A vane motor needs a front end wall that also carries the main bearing. Distances run forward from the face that closes the chamber.
- Housing: the plate slips into a 32 mm bore and must be coaxial with it.
- Bearing: 22 mm outside, 7 mm wide, seated at 3.5 mm within 0.015 mm, since this sets the rotor's end clearance. Its inner ring, 12.5 mm across, turns and must touch nothing.
- Spacer: 11 mm across, turns with the shaft through the wall.
- Clamp: a flat ring, 20 mm bore and 34 mm outside, presses from the front with 4.4 kN. It must bear on the bearing's outer ring alone.
- Locating pin: 2 mm, at radius 13.5 mm, held firmly here, reaching 10 mm back into the chamber's wall. Its hole must also take a 2 mm rod from the front, for turning the motor during assembly.
- Oiled air; 20,000 a year.

A flat, round piece with one through hole off centre suits pressing, and 20,000 a year pays for the die. It is sintered steel; the bearing pocket is then bored, and rim and faces are ground true to it.

The web behind the bearing is 3.5 mm thick. Its hole is 11.3 mm, 0.15 mm clear of the spacer all round. A relief 18.5 mm across and 0.5 mm deep frees the turning inner ring, so only the outer ring is seated.

The plate is 10 mm thick and the bearing ends at 10.5 mm. The clamp therefore meets the bearing first, and its force runs through the outer ring and web into the chamber's wall.

The pin hole leaves 1.5 mm of metal to the pocket and 1.5 mm to the rim. It goes right through, so the front of it can take the rod.

The model, in FreeCAD:

```python
"""Front plate."""

import math

import FreeCAD as App
import Part
from FreeCAD import Vector

EDGE = 0.3
MOTOR_D = 32
KEY_D = 2
KEY_R = 13.5
KEY_ANGLE = -30
STACK_D = MOTOR_D - 0.01  # the plate slips into the housing's bore
FRONT_BEARING = (8, 12.5, 22, 7)
FRONT_T, FRONT_WEB, FRONT_HOLE, FRONT_RELIEF_D, FRONT_RELIEF = 10, 3.5, 11.3, 18.5, 0.5

bearing_r = FRONT_BEARING[2] / 2
key_angle = math.radians(KEY_ANGLE)
key_pos = Vector(KEY_R * math.cos(key_angle), KEY_R * math.sin(key_angle), 0)

plate = Part.makeCylinder(STACK_D / 2, FRONT_T)
plate = plate.cut(Part.makeCylinder(FRONT_HOLE / 2, FRONT_T))
plate = plate.cut(
    Part.makeCylinder(
        FRONT_RELIEF_D / 2,
        FRONT_T - FRONT_WEB + FRONT_RELIEF,
        Vector(0, 0, FRONT_WEB - FRONT_RELIEF),
    )
)
plate = plate.cut(Part.makeCylinder(bearing_r, FRONT_T - FRONT_WEB, Vector(0, 0, FRONT_WEB)))
plate = plate.cut(Part.makeCone(bearing_r, bearing_r + EDGE, EDGE, Vector(0, 0, FRONT_T - EDGE)))
plate = plate.cut(Part.makeCylinder(KEY_D / 2, FRONT_T, key_pos))

result = plate
Part.show(result)
```
